Three sliding jaws, 120 degrees apart, steady a plain rod of 3 to 12 mm while a hand die is turned round it. Please design the jaw; we use 60,000 a year.

Measured from the tool's axis, each jaw runs in a radial slot 8.1 mm wide and 4.1 mm high, open at both ends. Two lips with a 5 mm gap between them cover the slot from 10.2 to 17.8 mm. An M4 screw comes down through the gap and both moves and clamps the jaw, pulling it up against the lips. The screw stands 10.8 mm from the axis with the guide shut and 17.8 mm with it open. Its tip reaches 4.3 mm below the lips' underside, into a groove 4.7 mm wide and 1.3 mm deep that runs along the slot's floor.

The rod is steel and rubs on the jaw as the tool turns, with oil and chips about.

Bright drawn C45 flat, 8 × 4 mm, already has the section and smooth faces that the slot wants, with 0.1 mm of play each way. So the jaw is sawn to length, and only its nose and hole are worked.

Three jaws share the full circle, which gives each nose 120 degrees. The sharp point would lie 10.7 mm from the hole, 0.1 mm short of the axis when shut, so neighbouring flanks stay 0.17 mm apart. Rounding the point to 1.2 mm leaves a smallest opening of about 0.6 mm; 7 mm of travel opens it to 14.6 mm.

The tail is 7 mm long behind the hole. With the guide shut it just reaches the lips' outer end, and with it open the full width still starts inside their inner end, so the whole lip guides the jaw throughout.

The M4 thread runs right through the jaw, below a 0.2 mm countersink. The nose is hardened against the rubbing rod, the thread is left soft, and the jaw is blackened.

CAD program (FreeCAD, mm):

```python
"""Jaw. The tapped hole at the origin, the nose toward -x."""

import math

import FreeCAD as App
import Part
from FreeCAD import Vector

CAM_R = 10.8
JAW_W, JAW_POINT, JAW_CORNER = 8, 120, 1.2
JAW_T, JAW_TAIL, JAW_SINK_D = 4, 7, 4.4  # bright drawn flat 8 x 4
JAW_NOSE = CAM_R - 0.1  # from the hole to the point
THUMB_M = 4

shoulder = JAW_W / 2 / math.tan(math.radians(JAW_POINT / 2)) - JAW_NOSE
outline = Part.makePolygon([
    Vector(-JAW_NOSE, 0, 0),
    Vector(shoulder, -JAW_W / 2, 0),
    Vector(JAW_TAIL, -JAW_W / 2, 0),
    Vector(JAW_TAIL, JAW_W / 2, 0),
    Vector(shoulder, JAW_W / 2, 0),
    Vector(-JAW_NOSE, 0, 0),
])
jaw = Part.Face(outline).extrude(Vector(0, 0, JAW_T))

nose_edge = min(jaw.Edges, key=lambda e: e.CenterOfMass.x)
jaw = jaw.makeFillet(JAW_CORNER, [nose_edge])

# the hole and its 90 degree countersink
sink_r = JAW_SINK_D / 2
jaw = jaw.cut(Part.makeCylinder(THUMB_M / 2, JAW_T + 2, Vector(0, 0, -1)))
jaw = jaw.cut(Part.makeCone(0, sink_r, sink_r, Vector(0, 0, JAW_T - sink_r)))

result = jaw
Part.show(result)
```
